- Iron core of the cage rotor in a four-pole induction motor, 3.5 Nm.
- Shaft seat: 40.05 across. The core must stay tight on it by friction alone.
- Stator: 56.6 bore, 90 long; the core has the same length.
- Cage: thirty round copper bars, 2.5 mm, evenly spaced on a 50.8 circle and running the full length. Resin is drawn in round them after assembly, from outside.
- Speed 36,000 rpm, proof 42,000 rpm.
- 300 cores a year; no budget for press tools.

The alternating field calls for thin sheet: M270-35A, 0.35 mm, about 257 sheets to a core. Without a press tool they are laser cut, bonded into a stack, then ground inside and out.

The outside is 56, for an air gap of 0.3. Bar holes are 2.6, with 2.7 mm of iron between neighbours and 4.1 mm down to the bore. A slit 0.8 wide opens each hole to the outside. It lets the resin in and cuts the leakage flux that a closed bridge would carry.

The 40 bore gives 0.05 of interference. At 42,000 rpm the slit core opens by an estimated 0.035, so the fit holds. The fit itself stresses the bore by up to 0.05/40 x 200,000 = 250 MPa. With the spin load I estimate a peak of 410 MPa, close to this grade's yield, so the sheet is bought with a certified yield strength and the first cores are spin-tested.

The model, in build123d:

```python
"""Rotor stack."""

from build123d import *

STACK_L = 90
ROTOR_D = 56
ROTOR_BORE = 40
BAR_ANGLES = range(0, 360, 12)
BAR_HOLE = 2.6
BAR_CIRCLE = 50.8
BAR_SLIT = 0.8
stock = 0

with BuildPart() as stack:
    with BuildSketch():
        Circle(ROTOR_D / 2 + stock)
        Circle(ROTOR_BORE / 2 - stock, mode=Mode.SUBTRACT)
        with PolarLocations(BAR_CIRCLE / 2, len(BAR_ANGLES)):
            Circle(BAR_HOLE / 2, mode=Mode.SUBTRACT)
            Rectangle(ROTOR_D - BAR_CIRCLE, BAR_SLIT, align=(Align.MIN, Align.CENTER), mode=Mode.SUBTRACT)
    extrude(amount=STACK_L)

result = stack.part
```
